A robot's head turns itself: its servo rides in the head and walks round a gear that stands still on the neck. This part is the servo's gear.

- Fixed gear: stainless steel, module 1, 32 teeth, 20° pressure angle, 6 mm wide. The axes are 32 mm apart.
- Servo output: a flat 22 mm flange with a centring boss just under 8 mm, and four M2 threads on a 16 mm circle, at 45° to the boss's centre lines.
- Torque: 1 N m in use, 2.5 N m at the servo's peak.
- Movement: 90° each way at up to 90°/s, indoors, with little or no grease.
- The gear should run quietly beside microphones.
- Quantity: 10 a year.

An axis distance of 32 mm at module 1 with a 32-tooth mate leaves 32 teeth here too. What remains to choose is metal and width.

Two stainless gears that run almost dry can seize on each other. Brass C360 against stainless does not, runs quietly and cuts easily. At the servo's peak the teeth carry 2.5 / 0.016 = 156 N. Over a 6 mm face that bends them with about 156 / (6 × 1 × 0.36) = 72 N/mm², which brass bears. The width matches the mate's.

The blank is turned and hobbed, with the teeth cut 0.08 mm thin for running clearance. An 8 mm reamed bore sits on the servo's boss and centres the teeth. Four plain 2.4 mm holes let M2 screws clamp the gear flat to the flange, so friction carries the torque and no key is needed.

The model, in build123d:

```python
"""Pan pinion."""

import math
from dataclasses import dataclass
from build123d import *

def sin(degrees):
    return math.sin(math.radians(degrees))


def cos(degrees):
    return math.cos(math.radians(degrees))


def tan(degrees):
    return math.tan(math.radians(degrees))


def ring(count, diameter, start=0):
    return [(diameter / 2 * cos(start + k * 360 / count), diameter / 2 * sin(start + k * 360 / count)) for k in range(count)]


PITCH = {2: 0.4, 2.5: 0.45, 3: 0.5, 4: 0.7, 5: 0.8, 6: 1, 8: 1.25, 10: 1.5}
CLEAR = {2: 2.4, 2.5: 2.9, 3: 3.4, 4: 4.5, 5: 5.5, 6: 6.6, 8: 9}
BACKLASH = 0.08
PAN_MODULE = 1
PAN_TEETH = 32
PAN_FACE = 6
PAN_HORN_SCREWS = ring(4, 16, 45)


def spots(place, points, z=0):
    return [place * Pos(x, y, z) for x, y in points]


@dataclass
class Bore:
    """A drilled hole that runs along -z of its place. A tapped or reamed one has its finished size as d."""
    at: Location
    d: float
    depth: float
    kind: str = "plain"  # plain, tap, blind tap, ream, blind ream or sunk
    sink: float = 0
    fine: float = 0

    @property
    def pitch(self):
        return self.fine or PITCH[self.d]

    @property
    def drill(self):
        return self.d - self.pitch if "tap" in self.kind else round(self.d - 0.2, 1) if self.kind == "blind ream" else self.d

    @property
    def drill_depth(self):
        return self.depth + 3 * self.pitch if self.kind == "blind tap" else self.depth + 0.5 * (self.kind == "blind ream")

    def outline(self):
        r, core = self.d / 2, self.drill / 2
        if "blind" in self.kind:
            return [(0, 1), (r, 1), (r, -self.depth), (core, -self.depth), (core, -self.drill_depth), (0, -self.drill_depth - core / tan(59))]
        mouth = [(self.sink / 2, 1), (self.sink / 2, 0), (r, r - self.sink / 2)] if self.sink else [(r, 1)]
        return [(0, 1), *mouth, (r, -self.depth - 0.5), (0, -self.depth - 0.5)]


def plain(places, d, depth):
    return [Bore(at, d, depth) for at in places]


def turned(outline):
    """A solid of revolution about z from its half section, (radius, z)."""
    with BuildPart() as part:
        with BuildSketch(Plane.XZ):
            Polygon(*outline, align=None)
        revolve(axis=Axis.Z)
    return part.part


def drill(holes):
    """Cuts the holes from the part that is being built."""
    add([hole.at * turned(hole.outline()) for hole in holes], mode=Mode.SUBTRACT)


def gear_sketch(module, teeth):
    """Involute teeth of 20 degrees, with a tooth on +x."""
    pitch = module * teeth / 2
    base, root, tip = pitch * cos(20), pitch - 1.25 * module, pitch + module
    involute = lambda r: math.degrees(math.sqrt(max(r / base, 1) ** 2 - 1) - math.acos(min(base / r, 1)))
    half = lambda r: 90 / teeth - math.degrees(BACKLASH * module / 2 / pitch) + involute(pitch) - involute(r)
    at = lambda r, angle: (r * cos(angle), r * sin(angle))
    radii = [root + (tip - root) * k / 5 for k in range(6)]
    with BuildSketch() as sketch:
        with BuildLine():
            for k in range(teeth):
                mid, step = k * 360 / teeth, 360 / teeth
                Spline(*[at(r, mid - half(r)) for r in radii])
                ThreePointArc(at(tip, mid - half(tip)), at(tip, mid), at(tip, mid + half(tip)))
                Spline(*[at(r, mid + half(r)) for r in radii[::-1]])
                ThreePointArc(at(root, mid + half(root)), at(root, mid + step / 2), at(root, mid + step - half(root)))
        make_face()
    return sketch.sketch


TOP = Location()
PAN_PINION_BORE = 8
PAN_PINION_HOLES = plain(spots(TOP, PAN_HORN_SCREWS, PAN_FACE), CLEAR[2], PAN_FACE)

with BuildPart() as pinion:
    extrude(gear_sketch(PAN_MODULE, PAN_TEETH), amount=PAN_FACE)
    Cylinder(PAN_PINION_BORE / 2, 20, mode=Mode.SUBTRACT)
    drill(PAN_PINION_HOLES)

result = pinion.part
```
